We need the cross-piece by which a robot's pipetting tool of about 220 g hangs in its parking rack. Datum: top face z 0, tool axis at the centre, underside at -5.

- Parking: two Ø12 posts at X ±51, with pegs for 4 mm holes.
- Coupling shank above: Ø17.97 spigot, 1.5 long, with M2.5 threads at X ±12.5 for countersunk screws from below.
- Flange below: Ø13.47 pilot, 1 high; M3 screws come up at X ±18.5.
- A Ø2 dowel at (-10.2, -4.6) is pressed in here and aligns both.
- An ejector, Ø13.4 with an 8 mm arm toward +Y, slides through.
- Circuit board, 36.5 x 5, on the -Y edge at Y -7, centred on X 35.25; M1.6 screws 30.5 apart. Parts on its back need 22 x 3.4 mm, 3.5 deep.

Tip pick-up presses flange against shank with 30 N. Steam at 121 °C. Quantity: 1,000 yearly.

A flat piece with holes from three sides is milling work, from 303 flat bar that bears steam.

The wings are 14 mm wide, which puts the board's edge at Y -7, and 112 mm long, so there is metal beyond the park holes. A plain 14 mm strip would leave 0.25 mm beside the Ø13.5 bore, so the middle widens to a Ø20 hub. The ejector's arm passes through an 8.2 mm slot that opens the hub on one side.

One park hole is round and the other is a 5.5 mm slot, so a small error in the posts' distance can't jam the tool. Both have a 0.8 mm lead-in underneath, where the pegs enter.

The spigot's seat is 1.7 deep for a 1.5 spigot, so the shank rests on its wide face. Behind the board a pocket of 26 x 3.6 mm, 4 deep, leaves 0.7 mm of plate above and below. The M2.5 heads sink 0.3 mm, clear of the flange.

The model, in FreeCAD:

```python
"""Wing plate."""

import FreeCAD as App
import Part
from FreeCAD import Vector

LEAD_IN = 0.3  # on bores, spigots and shaft ends
EDGE = 0.3  # on edges that a hand meets
MOUTH = 0.2  # on small holes
SPIGOT_D, SPIGOT_H = 18, 1.5
BORE_D = 13.5  # the ejector slides through it, and the flange's pilot fits in from below
SLOT_W = 8.2
SPAN, WING_W, PLATE_T, HUB_D = 112, 14, 5, 20
HUB_R = 1.5  # blend between hub and wing
SPIGOT_SEAT = SPIGOT_H + 0.2
PARK_X, PARK_D, PARK_SLOT = 51, 4, 5.5  # for the pegs of the robot's parking posts
PARK_LEAD = 0.8  # lead-in on the underside, where the pegs enter
INNER_HOLE_X, INNER_HOLE_D = 45, 3  # a second, smaller hole in each wing
PLATE_SCREW_X = 12.5
FLANGE_SCREW_X, FLANGE_SCREW_MOUTH = 18.5, 5  # the screws' ends show in countersinks beside the shank
DOWEL_D = 2
DOWEL_AT = (-10.2, -4.6)
POCKET_L, POCKET_W, POCKET_DEPTH = 26, 3.6, 4  # room for the memory and its tracks
M1_6 = 1.6
M1_6_PITCH = 0.35
M25_CLEAR = 2.7
M25_HEAD = 5.6
M3 = 3
PLATE_SINK = 0.3  # a countersink of 6.2, so that the largest ISO 10642 head, 5.88, stays clear of the flange
M1_6_TAP = 3.2
RUN_OUT = 0.7  # drilled hole beyond a tap or reamer
BOARD_X = 35.25
BOARD_HOLES = 30.5
ARM_REACH = 21
RING_R = 2.5
UP = Vector(0, 0, 1)
DOWN = Vector(0, 0, -1)


def blind_hole(d, depth, drill):
    """A tapped or reamed hole down from z = 0, with the drilled end beyond it."""
    hole = Part.makeCylinder(d / 2, depth, Vector(), DOWN)
    return hole.multiFuse([
        Part.makeCylinder(drill / 2, depth + RUN_OUT, Vector(), DOWN),
        Part.makeCone(d / 2 + MOUTH, d / 2, MOUTH, Vector(), DOWN),
    ]).removeSplitter()


def countersunk_hole(d, head_d, at, direction):
    """A hole through the plate, with a 90 degree countersink where it starts."""
    hole = Part.makeCylinder(d / 2, PLATE_T, at, direction)
    return hole.fuse(Part.makeCone(head_d / 2, d / 2, (head_d - d) / 2, at, direction))


def slot(length, width, depth):
    """A slot along X, down from z = 0."""
    r = width / 2
    x = length / 2 - r
    outline = [
        Part.LineSegment(Vector(-x, -r, 0), Vector(x, -r, 0)),
        Part.Arc(Vector(x, -r, 0), Vector(x + r, 0, 0), Vector(x, r, 0)),
        Part.LineSegment(Vector(x, r, 0), Vector(-x, r, 0)),
        Part.Arc(Vector(-x, r, 0), Vector(-x - r, 0, 0), Vector(-x, -r, 0)),
    ]
    return Part.Face(Part.Wire([c.toShape() for c in outline])).extrude(DOWN * depth)


def upright_edges(shape):
    return [e for e in shape.Edges if e.BoundBox.ZLength > PLATE_T - 0.01]


def keyhole(diameter, width, reach, blend):
    """A circle with an arm toward +Y."""
    ring = Part.makeCylinder(diameter / 2, PLATE_T, Vector(0, 0, -PLATE_T))
    arm = Part.makeBox(width, reach, PLATE_T, Vector(-width / 2, 0, -PLATE_T))
    body = ring.fuse(arm).removeSplitter()
    corners = [e for e in upright_edges(body)
               if abs(abs(e.CenterOfMass.x) - width / 2) < 0.01 and 0 < e.CenterOfMass.y < diameter / 2]
    return body.makeFillet(blend, corners)


def slider_way():
    return keyhole(BORE_D, SLOT_W, ARM_REACH, RING_R)


def plate_blank():
    wings = Part.makeBox(SPAN, WING_W, PLATE_T, Vector(-SPAN / 2, -WING_W / 2, -PLATE_T))
    hub = Part.makeCylinder(HUB_D / 2, PLATE_T, Vector(0, 0, -PLATE_T))
    blank = wings.fuse(hub).removeSplitter()
    blank = blank.makeFillet(HUB_R, [e for e in upright_edges(blank) if abs(e.CenterOfMass.x) < HUB_D])
    return blank.makeFillet(0.5, [e for e in upright_edges(blank) if abs(e.CenterOfMass.x) > PARK_X])


def park_edges(shape, z):
    return [e for e in shape.Edges
            if abs(abs(e.CenterOfMass.x) - PARK_X) < PARK_SLOT / 2 + 0.1
            and abs(e.CenterOfMass.y) < PARK_D
            and abs(e.CenterOfMass.z - z) < 0.01]


plate = plate_blank()
plate = plate.makeChamfer(EDGE, [e for e in plate.Edges if e.BoundBox.ZLength < 0.01])
plate = plate.cut(slider_way())
plate = plate.cut(Part.makeCylinder(SPIGOT_D / 2, SPIGOT_SEAT, Vector(), DOWN))
plate = plate.cut(Part.makeCone(SPIGOT_D / 2 + LEAD_IN, SPIGOT_D / 2, LEAD_IN, Vector(), DOWN))
plate = plate.cut(Part.makeCone(BORE_D / 2 + LEAD_IN, BORE_D / 2, LEAD_IN, Vector(0, 0, -SPIGOT_SEAT), DOWN))

plate = plate.cut(Part.makeCylinder(PARK_D / 2, PLATE_T, Vector(-PARK_X, 0, 0), DOWN))
plate = plate.cut(slot(PARK_SLOT, PARK_D, PLATE_T).translated(Vector(PARK_X, 0, 0))).removeSplitter()
plate = plate.makeChamfer(PARK_LEAD, park_edges(plate, -PLATE_T))
plate = plate.makeChamfer(EDGE, park_edges(plate, 0))

for side in (-1, 1):
    plate = plate.cut(countersunk_hole(
        INNER_HOLE_D, INNER_HOLE_D + 2 * EDGE, Vector(side * INNER_HOLE_X, 0, 0), DOWN))
    plate = plate.cut(countersunk_hole(
        M3, FLANGE_SCREW_MOUTH, Vector(side * FLANGE_SCREW_X, 0, 0), DOWN))
    plate = plate.cut(countersunk_hole(
        M25_CLEAR, M25_HEAD + 2 * PLATE_SINK, Vector(side * PLATE_SCREW_X, 0, -PLATE_T), UP))
plate = plate.cut(Part.makeCylinder(DOWEL_D / 2, PLATE_T, Vector(*DOWEL_AT, 0), DOWN))

contact_face = App.Placement(Vector(BOARD_X, -WING_W / 2, -PLATE_T / 2), App.Rotation(Vector(1, 0, 0), 90))
plate = plate.cut(slot(POCKET_L, POCKET_W, POCKET_DEPTH).transformed(contact_face.toMatrix()))
for x in (-BOARD_HOLES / 2, BOARD_HOLES / 2):
    hole = blind_hole(M1_6, M1_6_TAP, M1_6 - M1_6_PITCH).translated(Vector(x, 0, 0))
    plate = plate.cut(hole.transformed(contact_face.toMatrix()))

result = plate.removeSplitter()
Part.show(result)
```
